- A cover on the lid of a cleaning robot. It houses the radio module that talks to lifts and docking stations.
- Datum: the middle of a 12 mm lead hole in the lid's flat top.
- The lid has two M4 threads, 38 mm to the left and to the right of the hole.
- Module: 32 × 28 × 20 mm, 30 g. It must sit at least 30 mm above the lid, clear of the metal fastenings, and radio waves must pass through the cover.
- The beacon's plinth begins about 120 mm behind the hole.
- Splashed and wiped daily; now and then a hand leans on it.
- 300 a year for five years, in the colour of the body.

Radio waves must pass, so metal is out. ABS, moulded in the body's colour, needs no paint, and over 1,500 pieces a small, simple tool pays.

The pod is a hollow box, 62 × 58 mm at its foot and 58 mm high, with 2.5 mm walls. The module is glued under the roof and so sits 35 mm above the lid. The box leans in by 3° a side to leave the mould, and every inside corner has a radius of at least 1.5 mm against cracking.

The box is open only underneath, so the tool opens in a straight line without a slide. Its wall closes all round, because the lid falls forward by 5° and water runs down it against the pod's back. An arm to the rear would carry nothing. To be moulded from below, it would need a gap in that wall, 30 mm wide and 21 mm high: water would run through it to the lead hole, and splashes would reach the module.

A little water can still creep under the box's rim. The lid's designer is therefore asked to fit the 12 mm lead hole, in its 5 mm wall, with a rubber grommet that is tight on the 4 mm lead. The water then stays out of the lid, and 35 mm below the module.

A 3 mm foot, 92 mm long, carries two 4.5 mm holes, 76 mm apart, outside the box where a driver reaches them. When a hand leans on the pod, the foot bends where it meets the box, and a sharp corner there would be the first to crack. The 1.5 mm radius therefore runs up the foot's sides as well as across its top. The foot's upper edge is rounded by 1 mm, so that the radius passes round it without a break.

The part in CadQuery (millimetres):

```python
"""Antenna pod."""

import cadquery as cq

SIDES = (-1, 1)  # right, left
SKIN = 3
MOULD_WALL = 2.5
POD = (62, 58, 58)
MOULD_FILLET = 1.5


def oblong(length, width, radius):
    return cq.Sketch().rect(length, width).vertices().fillet(radius)


ANTENNA_SCREWS = [(0, s * 38) for s in SIDES]


def pod_form(inset=0):
    """The box's outside, or with inset its hollow. The wall closes all round, against water that runs down the lid."""
    return (
        cq.Workplane("XY")
        .placeSketch(oblong(POD[0] - 2 * inset, POD[1] - 2 * inset, 10 - inset))
        .extrude(POD[2] - inset, taper=3)
        .faces(">Z")
        .edges()
        .fillet(10 - inset)
    )


def foot_form():
    """Its upper edge is rounded, so that the fillet at the box passes round it."""
    return (
        cq.Workplane("XY")
        .placeSketch(oblong(30, 92, 8))
        .extrude(SKIN, taper=1)
        .faces(">Z")
        .edges()
        .fillet(1)
    )


pod = (
    pod_form()
    .union(foot_form())
    .edges(cq.selectors.BoxSelector((-20, -POD[1] / 2, 0.5), (20, POD[1] / 2, SKIN + 0.5)))
    .fillet(MOULD_FILLET)  # up the foot's sides and across its top
    .cut(pod_form(MOULD_WALL))
)

result = (
    pod.copyWorkplane(cq.Workplane("XY"))
    .pushPoints(ANTENNA_SCREWS)
    .circle(4.5 / 2)
    .cutBlind(SKIN)
)
```
